Twenty of these are needed a year, to close a slit cone on a motor shaft and to carry and turn a nylon fan. Heights are from the motor's top face. The cone is 9 mm across at 1.5 mm and narrows by 12 degrees a side to a 6 mm stud. The fan's hub rests at 8.5 mm; there it has an 8.0 mm bore through 4 mm of nylon, and below that a hexagonal socket, 14.3 mm across flats and 3 mm deep. A nut on the stud presses down with 1.2 kN, and this force must not pass through the nylon. An O-ring between nut and hub needs a height of 1.15 mm. Peak torque is 0.20 N m at 19,000 rpm, so the fan must run true.

One piece does three jobs here, so all the faces that must run true are cut in one chucking: taper, sleeve and the fan's seat. It starts as 14 mm hexagon bar in 6061-T6. The bar's own flats turn the fan, with 0.15 mm of play a side, and need no milling.

Below the seat the hexagon is 6.5 mm high and starts 2 mm above the motor. Its bore tapers by 12 degrees a side to match the cone, then runs on at 6.3 mm, clear of the stud.

Above the seat a sleeve of 7.98 mm centres the hub with 0.02 mm of play. It is 4 + 1.15 = 5.15 mm long, so the nut lands on metal and leaves exactly the O-ring's height. At its chamfered end the sleeve has 15 mm², so 1.2 kN gives 80 MPa, well within the alloy's strength.

The model, in FreeCAD:

```python
"""Drive collar. Hexagon bar with a taper bore: it closes the collet and drives the impeller, which its sleeve centres. z = 0 is the collar's lower face, 2 mm above the motor's top face"""

import math

import FreeCAD as App
import Part
from FreeCAD import Vector

CONE_D = 9
CONE_ANGLE = 12
CONE_LAND = 1.5
COLLAR_LIFT, COLLAR_H, COLLAR_AF, COLLAR_BORE = 2, 6.5, 14, 6.3
COLLAR_MOUTH = CONE_D - 2 * (COLLAR_LIFT - CONE_LAND) * math.tan(math.radians(CONE_ANGLE))
COLLAR_CONE_L = (COLLAR_MOUTH - COLLAR_BORE) / 2 / math.tan(math.radians(CONE_ANGLE))
HEX_LAND, HEX_CHAMFER = 13.6, (2, 1.15)  # the faces of collar and nut, and the 30 degree cut across their corners
SMALL_CHAMFER = 0.3
HUB_CLAMP = 4
HUB_BORE = 8
O_RING_ROOM = 1.15
SLEEVE_D, SLEEVE_L = HUB_BORE - 0.02, HUB_CLAMP + O_RING_ROOM


def hexagon_side(height):
    """The turned outline of a length of hexagon bar, from its lower face to its upper one."""
    land, (out, up) = HEX_LAND / 2, HEX_CHAMFER
    return (land, 0), (land + out, up), (land + out, height - up), (land, height)


bore, sleeve, top = COLLAR_BORE / 2, SLEEVE_D / 2, COLLAR_H + SLEEVE_L

corner = COLLAR_AF / 2 / math.cos(math.radians(30))
corners = [Vector(corner * math.cos(math.radians(60 * i)), corner * math.sin(math.radians(60 * i)), 0) for i in range(6)]
bar = Part.Face(Part.makePolygon(corners + corners[:1])).extrude(Vector(0, 0, top))

outline = [(COLLAR_MOUTH / 2, 0), *hexagon_side(COLLAR_H), (sleeve, COLLAR_H), (sleeve, top - SMALL_CHAMFER), (sleeve - SMALL_CHAMFER / 2, top),
           (bore, top), (bore, COLLAR_CONE_L)]
points = [Vector(x, 0, z) for x, z in outline]
turned = Part.Face(Part.makePolygon(points + points[:1])).revolve(Vector(0, 0, 0), Vector(0, 0, 1), 360)

result = bar.common(turned).removeSplitter()
Part.show(result)
```
